Under the mast of a crate fork, upright side plates stand on a flat sole plate. When crates sit on one side of the fork only, they tip it sideways with 395 N m, and the corner between sole and side plate tries to open or close. Design a stiffener for the outside of one such corner, taking the corner itself as datum. The sole, 10 mm thick, reaches 28 mm outward. The side plate, 8 mm thick, is free for 110 mm upward before the mast begins. The stiffener must pass 3.2 kN up or down between the two. It will be painted, and 200 are wanted each year.

A gusset set square to both plates stiffens the corner with very little steel. It is laser cut from 8 mm S355, which suits the thickness of the plates it is welded to.

The foot reaches 26 mm outward, 2 mm short of the sole's edge, so it uses nearly all the width on offer. The rib climbs 72 mm up the side plate. That spreads the force along a long weld, where a rib as low as it is wide would bend the plate at one spot.

The outer edge stands upright for 20 mm and then slopes in to 6 mm at the top. The rib thus grows softer upward, and its end does not press hard into the plate. Blunt ends also weld better than sharp points, which burn away.

The inner corner is clipped by 10 mm at 45 degrees, to clear the weld that joins sole and side plate. That fillet has legs of about 8 mm, and a square corner would ride on it and hold the rib off both plates. The foot bears on the 16 mm that the clip leaves. There 3.2 kN on 16 x 8 mm is 25 MPa, which is little for S355.

The model, in CadQuery:

```python
"""Foot rib."""

import cadquery as cq

HOOD_T = 8
FOOT_RIB = [(10, 0), (26, 0), (26, 20), (6, 72), (0, 72), (0, 10)]  # clipped at the corner, clear of the fillet between sole and side plate

result = cq.Workplane("XY").polyline(FOOT_RIB).close().extrude(HOOD_T)
```
